A soft gripper finger has to be held by its silicone root, firmly but so that it can be changed; each gripper has eight, so 480 holders a year. Down from the holder's top face: a cap enters 1 mm with a pilot of 23.5 x 40.5 mm and 10.75 mm corners, and brings four M2.5 screws on 21 x 38 mm that reach 6 mm down; below the pilot lies the root's flange, 22 x 39 mm, to be squeezed to 2.5 mm; its neck, 17.9 x 34.9 mm with 8 mm corners, continues down, and the finger widens again from 14 mm. The fingertip pushes back with up to 4.7 N, 70 mm below the holder, and melted ice cream must rinse off.

The squeeze on the silicone should not depend on the fitter's hand. So the pocket is 3.5 mm deep: 1 mm for the cap's pilot and exactly 2.5 mm for the root's flange. It is 23.6 x 40.6 mm, which leaves the flange 0.8 mm all round to spread into.

Below it an opening of 18 x 35 mm guides the neck for another 8.5 mm and takes the fingertip's moment, 4.7 N × 70 mm = 0.33 N m. Total height is 12 mm, 2 mm short of where the finger widens.

It is milled from aluminium 6061-T6 and black anodised; 480 a year do not call for a casting tool. The outside is 27 x 44 mm. The four M2.5 threads sit on the centres of its 3 mm corners, with 1.75 mm of metal outside them at the top.

The lower flank is a 10 mm cove, cut with a ball mill, which narrows to a 1.2 mm rim round the neck. It has no ledge to hold residue, and the screws nearly fill the threads that run out in it.

The model, in build123d:

```python
"""Collar. Holds the finger's root flange in a pocket; its flank is a cove that narrows toward the finger.

z = 0 is the top of the cap, 4.5 mm above the collar's top face.
"""

import math
from build123d import *

EDGE = 0.3  # broken edges
PAD_H = 2.5
CAP_T = 2
COLLAR_W, COLLAR_L, COLLAR_R, COLLAR_H = 27, 44, 3, 12
COLLAR_TOP = -PAD_H - CAP_T
COLLAR_END = COLLAR_TOP - COLLAR_H
MOUTH_RIM, MOUTH_R = 1.2, 5  # width and corner radius of the collar's lower face
COVE_R, COVE_DROP = 10, 1.5  # the hollow flank; its centre lies below the lower face
CAP_SCREW = 2.5
CAP_SCREW_X = 21
CAP_SCREW_Y = 38
PILOT_H = 1
NECK_W, NECK_L, NECK_R = 18, 35, 8
ROOT_FLANGE, ROOT_FLANGE_T, ROOT_ROOM = 2, 2.5, 0.8


def grid(x, y):
    return [(i * x / 2, j * y / 2) for j in (-1, 1) for i in (-1, 1)]


CAP_SCREWS = grid(CAP_SCREW_X, CAP_SCREW_Y)
POCKET_OFFSET = ROOT_FLANGE + ROOT_ROOM
COVE_OFFSET = math.sqrt(COVE_R**2 - COVE_DROP**2)


def neck_size(grow):
    """Width, length and corner radius of the finger's neck, grown all round."""
    return NECK_W + 2 * grow, NECK_L + 2 * grow, NECK_R + grow


def mouth_size(grow):
    """The same for the outline of the collar's lower face."""
    return *neck_size(MOUTH_RIM + grow)[:2], MOUTH_R + grow


with BuildPart() as collar:
    with BuildSketch(Plane.XY.offset(COLLAR_TOP)):
        RectangleRounded(COLLAR_W, COLLAR_L, COLLAR_R)
    extrude(amount=-COLLAR_H)
    with BuildSketch(Plane.XY.offset(COLLAR_END - COVE_DROP), mode=Mode.PRIVATE) as track:
        RectangleRounded(*mouth_size(COVE_OFFSET))
    path = track.sketch.wire()
    with BuildSketch(Plane(path @ 0, x_dir=(0, 0, -1), z_dir=path % 0)):
        Circle(COVE_R)
    sweep(path=path, mode=Mode.SUBTRACT)
    with BuildSketch(Plane.XY.offset(COLLAR_TOP)):
        RectangleRounded(*neck_size(0))
    extrude(amount=-COLLAR_H, mode=Mode.SUBTRACT)
    with BuildSketch(Plane.XY.offset(COLLAR_TOP)):
        RectangleRounded(*neck_size(POCKET_OFFSET))
    extrude(amount=-PILOT_H - ROOT_FLANGE_T, mode=Mode.SUBTRACT)
    mouth, seat, top = collar.faces().filter_by(Plane.XY).sort_by(Axis.Z)
    chamfer(top.edges() + seat.inner_wires()[0].edges() + mouth.inner_wires()[0].edges(), EDGE)
    with Locations(*CAP_SCREWS):
        Hole(CAP_SCREW / 2)

result = collar.part
```
